The battery drum of an outdoor camera dolly has a thin plastic hood whose rim stands on a round tray, and six of these (72 a year) hold the rim down while letting the hood come off for each battery change. From the drum's axis and the tray's upper face, each is fixed from below by two M3 screws at a radius of 169.8 mm, 5.5 mm to either side, and takes one M3 hood screw that comes in radially 5 mm up, where the hood's inner wall is at 175.6 mm and leans inward by 4.5 degrees. If someone lifts the 19 kg dolly by its hood, each carries about 31 N.

A small block with three threads does this, the hood screw's in a wire insert, and the load hardly counts. It is cut from 10 mm 6061 plate, so the plate's thickness is its height and the hood screw sits at half of it.

The outline is 10 mm radially by 18 mm along the rim. That leaves 3.5 mm from the centre of each upright thread to the end. The radial thread passes between the uprights. A steel screw that comes out at each battery change would wear a bare thread in aluminium until it strips, so this hole takes a stainless M3 wire insert, 6 mm long, from the outer face. It is tapped right through for the insert, 3.65 mm across, which leaves 2.2 mm of metal on each side where a bare thread would leave 2.5 mm. The insert's tang is broken off, because the hood screw runs on past it.

The outer face lies at 174.8 mm, 0.8 mm short of the hood at screw height. The hood leans in, and at the block's top the gap shrinks to about 0.3 mm, so the hood still drops over without catching. The screw draws the thin wall in to close the gap.

The model, in CadQuery:

```python
"""Hood lug. Z = 0 lies on the tray, X points outward, and the origin is 169.8 from the drum's axis."""

import cadquery as cq

LUG_SIZE = (10, 18, 10)
LUG_SCREWS = [(0, 5.5), (0, -5.5)]
INSERT_TAP = 3.65  # across the thread for a stainless M3 wire insert, 6 long, set from the outer face

MIDDLE = [(0, 0)]

outer_face = cq.Workplane("YZ", origin=(LUG_SIZE[0] / 2, 0, LUG_SIZE[2] / 2))

result = (
    cq.Workplane("XY")
    .box(*LUG_SIZE, centered=(True, True, False))
    .edges("|Z")
    .fillet(2)
    .faces(">Z")
    .workplane(origin=(0, 0, 0))
    .pushPoints(LUG_SCREWS)
    .hole(3)
    .copyWorkplane(outer_face)
    .pushPoints(MIDDLE)
    .hole(INSERT_TAP)
)
```
